A mesh disc guards the inlet of a vacuum pump. It lies loose on a ledge and needs a retainer that a user can take out with pliers, from above, to rinse the mesh. Heights count from the ledge.

- Disc: 101.6 mm across, 0.8 mm thick, in a 102 mm bore.
- The bore has a groove 103.5 mm across, from 0.5 to 2.35 mm high.
- Above 2.5 mm the bore belongs to the chamber's centring ring.
- The gas enters through the disc, so as little of it as possible may be covered.
- A thumb may press on the disc with 40 N. The ledge carries that force, but the disc's edge must not lift out. The pump may also be tipped over in transit.
- The retainer sits in clean high vacuum and is baked at 80 °C.
- We need 1,500 a year.

A round wire bent into an open hoop does this with one simple part and covers very little mesh. The wire is 1.5 mm thick. Lying on the disc it ends at 0.8 + 1.5 = 2.3 mm, below the 2.5 mm limit.

In the groove the hoop measures 103.5 mm over the wire, so half the wire's thickness lies in the groove and the other half stands into the bore. It overlaps the disc's edge by 0.55 mm, and still by 0.35 mm if the disc slides 0.2 mm to one side.

To come out, the hoop must shrink from 103.5 to 102 mm, which brings its ends π × 1.5 = 4.7 mm closer. In the groove it spans 330°, so there is ample room for that. Both ends turn inward as tails for the pliers.

A hoop no larger than the groove when free wouldn't press outward and might work its way out when the pump is tipped over. So the wire has a wider bend, 110 mm over the wire when free, and the groove holds it 6.5 mm closed. The program draws this free shape, in which the same length of wire spans 330 × 51 / 54.25 = 310°.

If it bends evenly from 110 to 102 mm, the stress is 193,000 × 0.75 × (1/50.25 − 1/54.25) = 212 MPa. Spring steel 301 springs back from that, and stays clean in vacuum without plating.

CAD program (build123d, mm):

```python
"""Snap ring, in its free shape. z = 0 is the middle of the wire, 1.55 mm above the ledge."""

from build123d import *

RECESS_R = 51
CLIP_WIRE, CLIP_ARC, CLIP_BEND_R, CLIP_TAIL = 1.5, 330, 2.5, 4  # the arc is as the groove holds it
CLIP_FREE_R = 54.25  # to the middle of the wire; the groove closes it to RECESS_R

with BuildPart() as p:
    with BuildLine():
        hoop = CenterArc((0, 0), CLIP_FREE_R, 0, CLIP_ARC * RECESS_R / CLIP_FREE_R)
        for end, way in ((0, -1), (1, 1)):
            bend = JernArc(hoop @ end, way * (hoop % end), CLIP_BEND_R, way * 90)
            tail = Line(bend @ 1, bend @ 1 + (bend % 1) * CLIP_TAIL)
    with BuildSketch(Plane(tail @ 1, z_dir=tail % 1)):
        Circle(CLIP_WIRE / 2)
    sweep()

result = p.part
```
